Design the face of a grinder's control panel, 40 a year. It lies flush in a frame recess 432 mm wide, 316 high and 2 deep, on ledges 14 mm wide, and is fastened from behind so that no screw shows. It carries:
- a touch screen with a 296 x 220 mm bezel and a 275.6 x 199.6 mm body
- an ammeter with a 76 x 80 mm bezel and a 68 mm square body
- five 22 mm devices: reset, start, stop, a selector, and an emergency stop with a 40 mm head.

Both instruments snap into their cutouts. Hands are gloved and gritty, and the face is wiped daily.

Daily wiping with grit would soon wear paint through, so the face is bare brushed stainless steel 304. At 2 mm it fills the recess. I cut it by laser to 431.4 x 315.4 mm, which leaves 0.3 mm all round.

The screen takes most of the width, so I move it 47 mm to the right of the middle. That frees a column of about 115 mm on the left, with the ammeter on top and the five devices below it. Start and stop stand side by side, 59 mm apart, enough for a gloved finger. The emergency stop is at the bottom, 55 mm from the selector.

The cutouts are 276 x 200 mm and 68.4 mm square, and the round holes 22.5 mm. All stay inside the ledges, so nothing behind the sheet meets the frame. The rim has no holes; it is left plain for fastening from behind.

The part in build123d (millimetres):

```python
"""Pendant front."""

from typing import NamedTuple
from build123d import *

X = Vector(1, 0, 0)
Y = Vector(0, 1, 0)
Z = Vector(0, 0, 1)
HERE = Location()
FLIP = Rot(0, 180, 0)
CUT = Mode.SUBTRACT
SHEET = 2
PENDANT_W = 516
PENDANT_H = 400
PENDANT_RIM = 42
SCREEN_AT, SCREEN, METER_AT = (47, 4), (296, 220), (-147, 76)
BUTTONS = {"Reset button": (-148, -5), "Start button": (-177, -48), "Stop button": (-118, -48), "Mode selector": (-177, -108), "Emergency stop": (-122, -108)}
PITCH = {3: 0.5, 4: 0.7, 5: 0.8, 6: 1, 8: 1.25, 10: 1.5, 12: 1.75, 16: 2}
CLEAR = {3: 3.4, 4: 4.5, 5: 5.5, 6: 6.6, 8: 9, 10: 11, 12: 13.5, 16: 17.5}
CAP = {3: (5.5, 2.5), 4: (7, 3), 5: (8.5, 4), 6: (10, 5), 8: (13, 6), 10: (16, 8), 12: (18, 10), 16: (24, 14)}


def both(half, middle=0):
    return middle - half, middle + half


def middle(span):
    return (span[0] + span[1]) / 2


def along(at, way):
    return Plane(origin=at, z_dir=way).location


def grid(xs, ys, zs):
    return [(x, y, z) for x in xs for y in ys for z in zs]


def oblong(u, v, r=0):
    with BuildSketch() as sketch:
        with Locations((middle(u), middle(v))):
            Rectangle(abs(u[1] - u[0]), abs(v[1] - v[0]))
        if r:
            fillet(sketch.vertices(), r)
    return sketch.sketch


def prism(sketch, axis, span, mode=Mode.ADD, frame=HERE):
    """Extrudes a sketch in (y, z), (x, z) or (x, y) along the third axis, over the span."""
    plane, way = {"x": (Plane.YZ, X), "y": (Plane.XZ, Y), "z": (Plane.XY, Z)}[axis]
    start = frame * Pos(way * min(span)) * plane.location
    extrude(sketch.moved(start), amount=max(span) - min(span), dir=(frame * Pos(way)).position - frame.position, mode=mode)


def block(x, y, z, mode=Mode.ADD, frame=HERE):
    with Locations(frame * Pos(middle(x), middle(y), middle(z))):
        Box(*(max(span) - min(span) for span in (x, y, z)), mode=mode)


def rounds(d, points, way, length, mode=Mode.ADD, frame=HERE):
    with Locations(*[frame * along(p, way) * Pos(0, 0, length / 2) for p in points]):
        Cylinder(d / 2, length, mode=mode)


def drill(d, points, way, depth, frame=HERE):
    rounds(d, points, way, depth, CUT, frame)


class Screws(NamedTuple):
    """A pattern of screws: where their heads bear, the way they point, and the thickness that they clamp."""
    standard: str
    d: int
    length: float
    grip: float
    way: Vector
    at: list

    def places(self, *frames):
        return [frame * along(p, -self.way) for frame in frames or [HERE] for p in self.at]

    def nuts(self, *frames):
        return [p * Pos(0, 0, -self.grip) * FLIP for p in self.places(*frames)]

    def threads(self, *frames):
        ends = [[tuple((p * Pos(0, 0, -z)).position) for z in (self.grip, self.length + 2)] for p in self.places(*frames)]
        return [{"male": False, "d": self.d, "pitch": PITCH[self.d], "from": a, "to": b} for a, b in ends]


def clearance(screws, *frames, sink=0):
    """Clearance holes for a pattern, with the heads sunk by sink."""
    with Locations(*screws.places(*frames)):
        Cylinder(CLEAR[screws.d] / 2, screws.grip, align=(Align.CENTER, Align.CENTER, Align.MAX), mode=CUT)
        if screws.standard == "ISO10642":
            with Locations((0, 0, sink)):
                Cone(screws.d / 2, 1.12 * screws.d + sink, 0.62 * screws.d + sink, align=(Align.CENTER, Align.CENTER, Align.MAX), mode=CUT)
        elif sink:
            Cylinder(CAP[screws.d][0] / 2 + 1, sink, align=(Align.CENTER, Align.CENTER, Align.MIN), mode=CUT)


PENDANT_WALL = 6
INNER_W, INNER_H = PENDANT_W / 2 - PENDANT_RIM, PENDANT_H / 2 - PENDANT_RIM
PENDANT_SCREWS = Screws("ISO7380", 4, 8, SHEET, -Z, grid(both(INNER_W - 30), both(INNER_H - 7), [SHEET]))
PENDANT_STUDS = PENDANT_SCREWS._replace(length=10, grip=PENDANT_WALL + 1 - SHEET, at=[(x, y, 0) for x, y, _ in PENDANT_SCREWS.at])  # behind the front panel
SIDE_RAIL_SCREWS, SIDE_RAIL_STUDS = (row._replace(at=grid(both(INNER_W - 7), [0], [row.at[0][2]])) for row in (PENDANT_SCREWS, PENDANT_STUDS))  # both panels tie the side rails
front = True

with BuildPart() as part:
    prism(oblong(both(INNER_W - 0.3), both(INNER_H - 0.3), 1), "z", (0, SHEET))
    if front:
        block(both(SCREEN[0] / 2 - 10, SCREEN_AT[0]), both(SCREEN[1] / 2 - 10, SCREEN_AT[1]), (0, SHEET), CUT)
        block(both(34.2, METER_AT[0]), both(34.2, METER_AT[1]), (0, SHEET), CUT)  # meter cutout 68
        drill(22.5, [(*at, 0) for at in BUTTONS.values()], Z, SHEET)  # 22 mm devices
    else:
        clearance(PENDANT_SCREWS)
        clearance(SIDE_RAIL_SCREWS)

result = part.part
```
